A 4 mm steel rope runs out to sea under a beach track, and this part keeps it out of the way of a passing seat. Measured from the track's centre line and the sand, it is screwed to the face of a steel tie whose beam tops out at z = 30, with 4.5 mm holes at (-10, 16) and (110, 16). From the winch, 1.8 m away, the rope arrives anywhere between x = -26 and 129. It must leave left of x = 85 and below z = 46, because the seat's lug passes from x = 89 outward and its bolt tips at z = 50. The rope runs at 0.15 m/s and presses with up to 50 N, in sandy sea water. At the seat it ends in a swaged eye with a 7.5 mm shank; at the winch drum its end is plain, held by a screw-on stop. The part must lift out between deck ledges 192 mm apart. 40 a year.

The rope both runs through this part and wanders sideways, so it needs a long closed slot in something slippery. Acetal, 8 mm thick, won't cut the rope and doesn't corrode. It is not quick to replace: the rope must first be slackened, its stop taken off at the drum and its plain end drawn out of the slot, which the eye can't pass.

The slot runs from x = -28 to 80 and z = 32 to 39, just above the tie's beam. Its right end holds the rope's edge 9 mm from the lug. Its left end leaves room for the rope's far position at x = -26. The ends have 2 mm corners, the rope's own radius.

A 6 mm bridge closes the top at z = 45, still 5 mm under the bolt tips. In a hollow the rope pulls up on it, and strains it most from a third of the way along: 50 × 108 × 4 / 27 / 48 = 17 MPa, which acetal carries easily.

The plate is 172 mm long and so passes between the ledges. It is laser cut, with 3.2 mm pilot holes for tapping screws driven through the tie.

The part in CadQuery (millimetres):

```python
"""Fairlead. The sea rope runs out through its slot: below the chair's eye bolts up to here, and left of the rope lug from here on, however the track is bent. The chair's own ropes pass over it."""

import cadquery as cq

PLASTIC_PILOT = 3.2
TIE_ARM = (76, 80, 90)
SLIPPER = (-36, 136, 4, 38)
SLIPPER_EDGE = 3
SLIPPER_HOLES = [(-10, 16), (110, 16)]
FAIRLEAD_T, FAIRLEAD_TOP, FAIRLEAD_SLOT = 8, 45, (-28, TIE_ARM[1], 32, 39)  # the slot's right end keeps the rope left of the chair's rope lug
ROPE_D = 4


def window(u0, u1, v0, v1, r):
    """A block with rounded corners, as thick as the fairlead, by its sides."""
    return (
        cq.Workplane("XZ")
        .center((u0 + u1) / 2, (v0 + v1) / 2)
        .rect(u1 - u0, v1 - v0)
        .extrude(-FAIRLEAD_T)
        .edges("|Y")
        .fillet(r)
    )


def holes(points, d):
    """Round holes, as pins to cut away."""
    return cq.Workplane("XZ").pushPoints(points).circle(d / 2).extrude(-FAIRLEAD_T)


x0, x1, z0, _ = SLIPPER
fairlead = (
    window(x0, x1, z0, FAIRLEAD_TOP, SLIPPER_EDGE)
    .cut(window(*FAIRLEAD_SLOT, ROPE_D / 2))
    .cut(holes(SLIPPER_HOLES, PLASTIC_PILOT))
)

result = fairlead
```
